This tappet passes up to 8 kN from a flat on a pump's drive ring to the foot of a plunger, 11 mm across and 2 mm thick with a 0.4 mm chamfer round its face, and guides the pair in a 24 mm bore. The flat slides 4.1 mm to either side under it while it strokes 8.2 mm, and at the top of the stroke there are 21.9 mm between the flat and the bore's end, and 1.5 to 3.9 mm between the flat and the edge of the bore's curved mouth. Inside, on the plunger's foot, lie a 20.7 mm spring seat, 1.52 mm thick and open between its four arms, and a 19.5 mm spring; a snap ring of 1 mm wire, 22 mm across when fitted, must keep seat and plunger in. Diesel fills the bore and has to pass in and out at 3,000 rpm, a pin must be able to hold the tappet back during assembly, and 300,000 are needed a year.

A cup does all of this: a closed foot for the load, and a skirt for the guidance. I cold-extrude it from 100Cr6, since at 300,000 a year turning out the inside would waste time and steel. It is hardened through to 60 HRC, and the skirt and foot are ground.

The skirt is 23.96 mm across, for 0.04 mm of play, and 20.5 mm long, which leaves 1.4 mm at the top of the stroke. Its 21 mm bore clears the spring seat. The floor is 3.5 mm thick against a skirt of about 1.5, because the plunger's foot presses on it with nearly 100 MPa.

The snap ring's groove starts 7.2 mm up, just above the spring seat. Six 4 mm vents pierce the skirt at the floor's edge. Placed there, they leave the sliding foot unbroken, and one of them takes the assembly pin.

CAD program (OpenSCAD, mm):

```openscad
// Bucket.

$fn = 96;

POINT = tan(31); // height of a drill's point over its radius
PLAY = 0.04;
BUCKET_D = 24;
BUCKET_L = 20.5;
BUCKET_BORE = 21;
BUCKET_FLOOR = 3.5;
VENT_D = 4;
VENT_Z = 3.3;
VENT_L = 3.8;
VENTS = 6;
SNAP_GROOVE_D = 22;
SNAP_GROOVE_W = 1.1;
SNAP_Z = 7.2;

SKIRT_R = (BUCKET_D - PLAY) / 2;
BUCKET = [
    [0, 0],
    [SKIRT_R - 0.5, 0],
    [SKIRT_R, 0.5],
    [SKIRT_R, BUCKET_L - 0.5],
    [SKIRT_R - 0.5, BUCKET_L],
    [BUCKET_BORE / 2, BUCKET_L],
    [BUCKET_BORE / 2, BUCKET_FLOOR + 0.4],
    [BUCKET_BORE / 2 - 0.4, BUCKET_FLOOR],
    [0, BUCKET_FLOOR]
];

module snap_groove() {
    translate([0, 0, SNAP_Z])
        cylinder(d = SNAP_GROOVE_D, h = SNAP_GROOVE_W);
}

vent_end = BUCKET_D / 2 - VENT_L;

module vent() {
    translate([0, 0, VENT_Z])
        rotate([0, 90, 0])
            rotate_extrude()
                polygon([
                    [0, BUCKET_D / 2 + 1],
                    [VENT_D / 2, BUCKET_D / 2 + 1],
                    [VENT_D / 2, vent_end],
                    [0, vent_end - VENT_D / 2 * POINT]
                ]);
}

module bucket() {
    difference() {
        rotate_extrude()
            polygon(BUCKET);
        snap_groove();
        for (i = [0 : VENTS - 1])
            rotate([0, 0, i * 360 / VENTS])
                vent();
    }
}

bucket();
```
